- Centre of a welded steel road wheel, 168 mm in diameter, inside a rubber track.
- Datum: the wheel's middle plane and axis.
- Two sheet-steel discs, 3 mm thick, are welded to the hub and bored to suit it. Their backs stand 30 mm either side of the datum, and the track's guide horns pass between them.
- A drum of 97.6 mm inside diameter joins the discs round the hub.
- Two sealed 6904 bearings (20 x 37 x 9 mm) have their outer faces 48 mm either side of the datum. Their outer rings turn with the wheel.
- The fixed axle is 25 mm in diameter inboard of the bearings.
- Loads: 1.5 kN radial; 480 N sideways at the rim.
- The bearing seats must be in line after welding. 80 a year, in sand.

Welding pulls a hub out of true, so the bearing seats are finished afterwards. I make the bore straight, 36.98 mm from end to end of the seats, so that one pass from one side cuts both. The slight tightness holds the turning outer rings. A circlip groove behind each bearing replaces the shoulder that a straight bore lacks.

To hold the welded wheel for boring, the hub has a neck 12 mm long at its inboard end. The neck is bored 1 mm wider, which lets the tool run out and clears the axle.

The hub is turned from thick S355 tube to 44 mm outside. A 50 mm collar, 60 mm long, sets the distance between the discs. With the bearings 87 mm apart, the side load adds 480 × 84 / 87 = 460 N to one and takes as much off the other.

CAD program (CadQuery, mm):

```python
"""Road hub."""

import cadquery as cq

BEARINGS = {6005: (25, 47, 12, 32), 6204: (20, 47, 14, 28.6), 6205: (25, 52, 15, 33.6), 6904: (20, 37, 9, 25.6)}  # bore, outside, width, inner ring
BORE_CLIPS = {37: (39, 1.5, 3.6), 47: (49.5, 1.75, 4.4), 52: (55, 2, 4.7)}  # DIN 472: groove, thickness, width
GROOVE_PLAY = 0.1  # a circlip's groove is this much wider than the ring
SEAT_TIGHT = 0.02
LEAD_IN = 0.5
ROAD_GAP = 60
ROAD_HUB_D = 44
ROAD_HUB_L = 96
HUB_COLLAR = 3
HUB_NECK_L, HUB_NECK_RELIEF = 12, 1  # a hub's inboard end, by which the welded wheel is held for boring


def half_section(*points):
    """The (radius, z) outline of a turned piece."""
    return cq.Workplane("XZ").polyline(points).close()


d = ROAD_HUB_D
length = ROAD_HUB_L
gap = ROAD_GAP
bearing = 6904

c, r, end, neck = LEAD_IN, d / 2, length / 2, -length / 2 - HUB_NECK_L
_, outside, width, _ = BEARINGS[bearing]
seat, relief, (groove_d, t, _) = (outside - SEAT_TIGHT) / 2, (outside + HUB_NECK_RELIEF) / 2, BORE_CLIPS[outside]
groove = [(seat, end - width + GROOVE_PLAY), (groove_d / 2, end - width + GROOVE_PLAY), (groove_d / 2, end - width - t), (seat, end - width - t)]
section = half_section((r + HUB_COLLAR, gap / 2), (r, gap / 2), (r, end - c), (r - c, end), (seat + c, end), (seat, end - c), *groove, *[(x, -z) for x, z in groove[::-1]],
                       (seat, -end), (relief, -end - 1), (relief, neck + c), (relief + c, neck), (r - c, neck), (r, neck + c), (r, -gap / 2), (r + HUB_COLLAR, -gap / 2))
hub = section.revolve(360, (0, 0, 0), (0, 1, 0))

result = hub
```
